This small link shuts one jaw of a watch hand remover. A spring-loaded disc pushes on it from above, and it must turn that push into a swing of the jaw toward the tool's axis.

Heights are from the jaw pivot, a 1.2 mm rivet 4.5 mm off the axis when the jaws are shut. The link's fixed pivot is a 0.8 mm pin at height 8.1, 2.2 mm off the axis. The disc's flat lower face is then at 9.7, and reaches 4.3 mm from the axis. It pushes down with 5.5 to 7.5 N on each link. To open the jaws, the link's lower end swings 23 degrees outward, and the disc rises no more than 1 mm.

Both pivots sit in slits 0.9 mm wide. The disc is acetal and runs dry. We need 10,000 a year, two per tool.

A push from above closes the jaw only if it lands outboard of the fixed pin. So the link is a bell crank: a leg of 8.2 mm from the jaw rivet up to a round corner, and an arm of 2 mm from there in to the pin.

The disc bears on the corner, 2 mm outboard of the pin. At 5.5 N that gives 11 Nmm, or about 1.3 N at the jaw pivot. Opening by 23 degrees lifts the disc about 0.8 mm. The corner's radius of 1.5 mm slides on the acetal without digging in.

The link is blanked from 0.8 mm case-hardening steel strip. The eyes are 1.3 and 0.9 mm, with webs of 0.85 mm, all wider than the strip's thickness so that the punches last. It is case-hardened for the pins, then nickel plated for the sliding corner and baked, since plating can make hard steel brittle. Turned over, the same blank serves the other side.

CAD program (FreeCAD, mm):

```python
"""Short link. A bell crank: the disc bears on its round corner, outboard of the fixed pin.

From the jaw pivot, X runs up the leg and -Y toward the tool's axis.
"""

import FreeCAD as App
import Part
from FreeCAD import Vector

STRIP = 0.8
RIVET_EYE = 1.3
PIN_EYE = 0.9
LINK_W = 3
LINK_BLEND = 0.4
SHORT_LEG, SHORT_ARM, SHORT_ARM_W = 8.2, 2, 2.6  # the arm lies in the fixed pin's slit


def slot(start, end, width):
    along = (end - start).normalize() * (width / 2)
    across = Vector(-along.y, along.x, 0)
    outline = Part.Wire([
        Part.LineSegment(start - across, end - across).toShape(),
        Part.Arc(end - across, end + along, end + across).toShape(),
        Part.LineSegment(end + across, start + across).toShape(),
        Part.Arc(start + across, start - along, start - across).toShape(),
    ])
    return Part.Face(outline).extrude(Vector(0, 0, STRIP))


pivot = Vector(0, 0, -STRIP / 2)
elbow = Vector(SHORT_LEG, 0, -STRIP / 2)
pin = Vector(SHORT_LEG, -SHORT_ARM, -STRIP / 2)

leg = slot(pivot, elbow, LINK_W)
arm = slot(elbow, pin, SHORT_ARM_W)
link = leg.fuse(arm).removeSplitter()

# the two inside corners where the arm leaves the leg
corners = App.BoundBox(
    SHORT_LEG - LINK_W / 2, -LINK_W / 2 - 0.1, -STRIP,
    SHORT_LEG + LINK_W / 2, -0.1, STRIP,
)
inside = [
    e for e in link.Edges
    if e.BoundBox.ZLength > STRIP / 2 and corners.isInside(e.CenterOfMass)
]
link = link.makeFillet(LINK_BLEND, inside)

eyes = [
    Part.makeCylinder(RIVET_EYE / 2, 2 * STRIP, Vector(0, 0, -STRIP)),
    Part.makeCylinder(PIN_EYE / 2, 2 * STRIP, Vector(SHORT_LEG, -SHORT_ARM, -STRIP)),
]

result = link.cut(eyes)
Part.show(result)
```
